- House a circuit board that passes on the encoder signals of a robot arm. It rides on the arm's turning base, under a cover.
- Datum: the middle of the mounting face.
- Mounting: two flat pads with M6 threads, 100 mm apart on the long axis, 50 to each side of the datum.
- Board: 116 × 60 × 1.6 mm, centred, with 3.2 mm holes 4 mm in from each corner. Plugs and bent leads need 30 mm above it.
- Two 14 mm data cables arrive on one long side, 30 mm to each side of the middle. Their plugs are already fitted.
- A flat lid closes the top.
- Load: its own weight and the arm's jolts. Motors nearby keep it warm.
- 10 per year.

Ten boxes don't justify a mould, and a stock box would need drilling and loose standoffs. Printed in PA12, every boss comes with the box.

Its body measures 140 × 84 × 46 mm, with 2.5 mm walls; the cables' tongues bring the 84 mm to 99 mm. The floor is 4 mm because the two M6 screws clamp through it. Four bosses lift the board to 13 mm. The 9 mm beneath clears the washers and button heads of those screws, which lie under the board. Above the board 31 mm remain for plugs and leads.

The cables enter through slots 14 mm wide and 15 mm deep that are open at the rim. They are laid in from above with their plugs on, and the lid shuts the slots. The slots alone wouldn't grip them: each 14 mm cable has 1 mm to spare under the lid, so the arm's jolts would pull on the plugs. A tongue 14 mm wide, 15 mm long and 5 mm thick therefore stands outside the wall, level with the bottom of each slot. Once the cable is laid in, a 3.6 mm cable tie straps it to the tongue. A notch 5 mm wide and 2 mm deep in both edges keeps the tie from slipping off. Four corner bosses take the lid's screws, clear of the board. All eight have 2.3 mm pilot holes for tapping screws, so no inserts are needed.

The part in build123d (millimetres):

```python
"""Junction box."""

import math
from build123d import *

def polar(radius, degrees):
    return radius * math.cos(math.radians(degrees)), radius * math.sin(math.radians(degrees))


FLIP = Rot(X=180)
CLEAR = {3: 3.4, 4: 4.5, 5: 5.5, 6: 6.6, 8: 9, 10: 11, 12: 13.5, 16: 17.5, 20: 22}
BOX_SCREWS = 50
BASE_DATA_D = 14
BOX = (140, 84, 46)
BOX_BOARD = (116, 60)
BOX_WALL = 2.5
BOX_INLETS = (-30, 30)
TONGUE, TIE_NOTCH = (14, 15, 5), (5, 2)  # under each cable: wide, long, thick; in both its edges: wide, deep
BOARD_INSET = 4
PILOT_D = 2.3


def between(x=(-3000, 3000), y=(-3000, 3000), z=(-3000, 3000)):
    """The block to which a piece is trimmed."""
    (x0, x1), (y0, y1), (z0, z1) = sorted(x), sorted(y), sorted(z)
    return Solid.make_box(x1 - x0, y1 - y0, z1 - z0, Plane((x0, y0, z0)))


def disc(d, z0, z1):
    return Solid.make_cylinder(d / 2, abs(z1 - z0), Plane((0, 0, min(z0, z1))))


def circle_of(frame, diameter, angles, z=0, flip=False):
    """Places on a bolt circle."""
    return [frame * Pos(*polar(diameter / 2, a), z) * (FLIP if flip else Pos()) for a in angles]


def corner_spots(length, width, inset):
    return [(x * (length / 2 - inset), y * (width / 2 - inset)) for x in (1, -1) for y in (1, -1)]


BOX_FLOOR, BOX_BOARD_AT = 4, 13
BOX_BOARD_SCREWS, BOX_LID_SCREWS = corner_spots(*BOX_BOARD, BOARD_INSET), corner_spots(*BOX[:2], 5)


def screw_bosses(spots, z0, z1, d=8):
    """Adds bosses with pilot holes for tapping screws, which come from z1."""
    add([Pos(x, y) * disc(d, z0, z1) for x, y in spots])
    add([Pos(x, y) * disc(PILOT_D, z1, z1 + math.copysign(10, z0 - z1)) for x, y in spots], mode=Mode.SUBTRACT)


length, width, high = BOX
with BuildPart() as box:
    with BuildSketch():
        RectangleRounded(length, width, 5)
    extrude(amount=high)
    with BuildSketch(Plane.XY.offset(BOX_FLOOR)):
        RectangleRounded(length - 2 * BOX_WALL, width - 2 * BOX_WALL, 3)
    extrude(amount=high, mode=Mode.SUBTRACT)
    screw_bosses(BOX_BOARD_SCREWS, 1, BOX_BOARD_AT)
    screw_bosses(BOX_LID_SCREWS, 1, high, 8.5)
    add([at * disc(CLEAR[6], 0, BOX_FLOOR) for at in circle_of(Pos(), 2 * BOX_SCREWS, (0, 180))], mode=Mode.SUBTRACT)
    add([between((x - BASE_DATA_D / 2, x + BASE_DATA_D / 2), (-width, 0), (high - BASE_DATA_D - 1, high)) & between(y=(-width, 3 - width / 2)) for x in BOX_INLETS], mode=Mode.SUBTRACT)
    # Outside each slot a tongue, to which the cable is tied
    (wide, long, thick), (notch, deep) = TONGUE, TIE_NOTCH
    slot_floor, middle = high - BASE_DATA_D - 1, -(width + long) / 2
    add([between((x - wide / 2, x + wide / 2), (-width / 2 - long, 1 - width / 2), (slot_floor - thick, slot_floor)) for x in BOX_INLETS])
    add([between((x + s * (wide / 2 - deep), x + s * wide), (middle - notch / 2, middle + notch / 2), (0, high)) for x in BOX_INLETS for s in (1, -1)], mode=Mode.SUBTRACT)

result = box.part
```
